Gusts from the propellers would upset the pressure sensor that lets a toy quadcopter hold its height, so the sensor needs a cover that slows moving air but lets the pressure through. The sensor measures 2.5 x 2 mm and stands 0.95 mm above a flat circuit board, with its port on top, which no glue may touch; the board is free on both sides along the 2.5 mm length. Loads are only the cover's own weight and the jolt of a 1 m drop, and 150,000 a year are needed.

Open-cell foam passes slow changes of pressure and damps gusts. The difficulty is holding it without glue near the port.

So the pad is a small bridge, die-cut from 3 mm foam and stood on edge. It is 6.2 mm long and 3 mm high. The arch spans 2.8 mm, which clears the sensor by 0.15 mm at each end. It is 0.8 mm high over a 0.95 mm sensor, so the foam lies dry on the port with a light squeeze.

The feet are 1.7 x 3 mm each and take the glue, out beside the sensor. The 3 mm thickness covers the 2 mm width with 0.5 mm to spare on both sides.

CAD program (CadQuery, mm):

```python
"""Barometer pad, lying flat as it is cut: its feet meet the board at y = 0, +y points away from the board, and z runs through the foam's thickness."""

import cadquery as cq

PAD_SIZE, PAD_ARCH = (6.2, 3, 3), (2.8, 0.8)  # a foam bridge: its feet are glued to the board, and its arch lies dry on the sensor's port

(length, height, thickness), (span, rise) = PAD_SIZE, PAD_ARCH

arch = (
    cq.Workplane("XY")
    .box(span, rise, thickness, centered=(True, False, False))
    .edges("|Z and >Y")
    .fillet(0.3)
)

pad = (
    cq.Workplane("XY")
    .box(length, height, thickness, centered=(True, False, False))
    .edges("|Z and >Y")
    .fillet(0.8)
    .cut(arch)
)

result = pad
```
